Two posts at the back of a small robot's controller board each hold up a round "ear". The post is wanted 40,000 times a year.

- It stands on the board and is held by two M3 screws, 10 mm apart in line from back to front. Their heads are 6.3 mm wide and 1.9 mm high.
- Board connectors begin 5.9 mm to one side of the screws' line. From 5.4 mm ahead of the front screw they come within 3.6 mm of it.
- The ear is a disc 41 mm in diameter on a hexagon spacer behind the post. The spacer's M3 stud passes through the post and takes a nut, 5.5 mm across flats, on the front.
- At its highest setting the disc's lower edge is at least 25 mm above the board, so that plugs can be reached, and its top is at most 90 mm above it.
- Pupils can set the ear lower in steps of 10 mm, down to the foot.
- A 1 N push at the disc's edge must not leave a bend.
- Bare hands touch it.

A thin post with a push at its top needs a metal that tolerates bending. I use 1 mm DC01 steel, pierced, bent and cut off in one progressive die, then tumbled smooth and nickel plated. It is not hardened, since a hard case would crack when bent.

The L has a leg 61 mm high and a foot 19.2 mm long, both 8 mm wide, so it stays 1.9 mm clear of the connectors beside it and ends 1.4 mm short of those ahead. Six 3.2 mm holes run up the leg from 6.5 to 56.5 mm. At the top hole the disc spans 36 to 77 mm above the board.

The lowest hole is at 6.5 mm because a nut there must pass over the foot screw's head: its corner comes down to 3.3 mm and the head reaches 2.9. The first foot hole is 5.2 mm from the back face, which keeps the head off the bend.

A 1 N push at the disc's top acts 77 mm above the board. At the first foot hole 4.8 × 1 mm of steel remains, so the stress is 77/0.8 = 96 MPa, below the yield of at least 140.

The part in FreeCAD (millimetres):

```python
"""Upright."""

import math

import FreeCAD as App
import Part
from FreeCAD import Vector

GRID = 10
HOLE = 3.2  # clearance for M3
UPRIGHT_T = 1
UPRIGHT_W = 8
UPRIGHT_R = 0.6
UPRIGHT_BACK, UPRIGHT_FOOT, UPRIGHT_H = 5.2, 19.2, 61  # outer face behind the first foot hole, foot length, height
UPRIGHT_FIRST, UPRIGHT_HOLES, UPRIGHT_FOOT_HOLES = 6.5, 6, (0, GRID)


def bent_strip(width, thickness, radius, foot, height):
    """An L with its outer corner on the x axis, the foot along +y and the leg up."""
    x = -width / 2
    bend = radius + thickness  # outer radius, and the centre of both arcs in y and z

    def arc(r):
        mid = bend - r * math.sqrt(0.5)
        return Part.Arc(Vector(x, bend, bend - r), Vector(x, mid, mid), Vector(x, bend - r, bend)).toShape()

    foot_side = Part.makePolygon([
        Vector(x, bend, 0),
        Vector(x, foot, 0),
        Vector(x, foot, thickness),
        Vector(x, bend, thickness),
    ])
    leg_side = Part.makePolygon([
        Vector(x, thickness, bend),
        Vector(x, thickness, height),
        Vector(x, 0, height),
        Vector(x, 0, bend),
    ])
    section = Part.Wire(foot_side.Edges + [arc(radius)] + leg_side.Edges + [arc(bend)])
    return Part.Face(section).extrude(Vector(width, 0, 0))


foot_holes = [
    Part.makeCylinder(HOLE / 2, UPRIGHT_T, Vector(0, UPRIGHT_BACK + y, 0))
    for y in UPRIGHT_FOOT_HOLES
]
leg_holes = [
    Part.makeCylinder(HOLE / 2, UPRIGHT_T, Vector(0, 0, UPRIGHT_FIRST + k * GRID), Vector(0, 1, 0))
    for k in range(UPRIGHT_HOLES)
]
upright = bent_strip(UPRIGHT_W, UPRIGHT_T, UPRIGHT_R, UPRIGHT_FOOT, UPRIGHT_H)
upright = upright.cut(foot_holes + leg_holes)

result = upright
Part.show(result)
```
